Between a drive belt and the carriage it pulls there is a gap, and this block fills it. Two axes use it, so 300 a year.

Zero is the plane of the belt's tooth roots, at the belt's middle.
- The carriage's flat face lies 12.8 mm away on the belt's back side. Two M3 screws come through it, 7 mm either side of centre and 9.5 mm from the belt's middle, and reach 5 mm into your block.
- On the belt side a clamp plate, 25 mm long, is held by two M3 screws on the same axes, also reaching 5 mm in.
- The belt is up to 12 mm wide, and its back is 1.18 mm thick. It must be gripped.
- A wall runs 10 mm from the belt's middle, opposite the screws. On the X axis a runner of the guide rail, screwed to the same carriage, stands nearer on that side, 8.5 mm from the belt's middle.

The drive pulls with 48 N at most. When a belt is changed, the block must stay on the carriage.

The block must stay put while the clamp comes off, so the two joints may not share screws. It is tapped M3 from both faces, 6 mm deep, on the same two axes. The 5 mm of each screw fits without the tips meeting.

It is milled from 6061 flat bar, 24 by 20 mm and 12.8 mm high. On the wall side it ends 6.5 mm from the belt's middle, which leaves 3.5 mm to the wall, and 2 mm to the runner on the X axis. The runner travels with the block, so 2 mm is enough.

A bed 13 mm wide and 1.1 mm deep runs along the belt side. The belt's back is 0.08 mm thicker than that, so the clamp squeezes it before it meets the land beside the bed.

The pull acts 12.8 mm from the carriage: 48 N × 12.8 mm = 0.6 N m, about 30 N at the farther screw. Two M3 are ample.

The model, in CadQuery:

```python
"""Belt spacer."""

import math
import cadquery as cq

TAP_DRILL = {2.5: 2.05, 3: 2.5, 4: 3.3, 5: 4.2, 6: 5, 8: 6.8}
LONG_BELT = dict(pitch=3, back=0.8, land=0.38, tooth=(0.9, 0.45, 1.1), groove=(1.05, 0.25))  # HTD 3M
AXIS_TEETH = 20
LAND_R = AXIS_TEETH * LONG_BELT["pitch"] / (2 * math.pi) - LONG_BELT["land"]
BELT_CLAMP_L = 24
BELT_CLAMP_Y = (-6.5, 13.5)
BELT_CLAMP_SCREW = (7, 9.5)
BELT_BED = 1.1
BELT_REACH = {"X": 22, "Y": 22, "Z": 25}  # from the line through the pulleys' centres to the face that the block is screwed to

BELT_CLAMP_HOLES = [(side * BELT_CLAMP_SCREW[0], BELT_CLAMP_SCREW[1]) for side in (-1, 1)]

axis = "X"

height = BELT_REACH[axis] - LAND_R
size = 3
tap_depth = int(height / 2)

spacer = (
    cq.Workplane("XY", origin=(0, BELT_CLAMP_Y[0], 0))
    .box(BELT_CLAMP_L, BELT_CLAMP_Y[1] - BELT_CLAMP_Y[0], height, centered=(True, False, False))
    .edges("|Z")
    .fillet(1)
)
spacer = spacer.cut(
    cq.Workplane("XY").box(2 * BELT_CLAMP_L, -2 * BELT_CLAMP_Y[0], BELT_BED, centered=(True, True, False))
)

# the tap drillings from both ends meet, with a thread at each end
spacer = spacer.cut(
    cq.Workplane("XY").pushPoints(BELT_CLAMP_HOLES).circle(TAP_DRILL[size] / 2).extrude(height)
)
for z in (0, height - tap_depth):
    spacer = spacer.cut(
        cq.Workplane("XY", origin=(0, 0, z)).pushPoints(BELT_CLAMP_HOLES).circle(size / 2).extrude(tap_depth)
    )

result = spacer
```
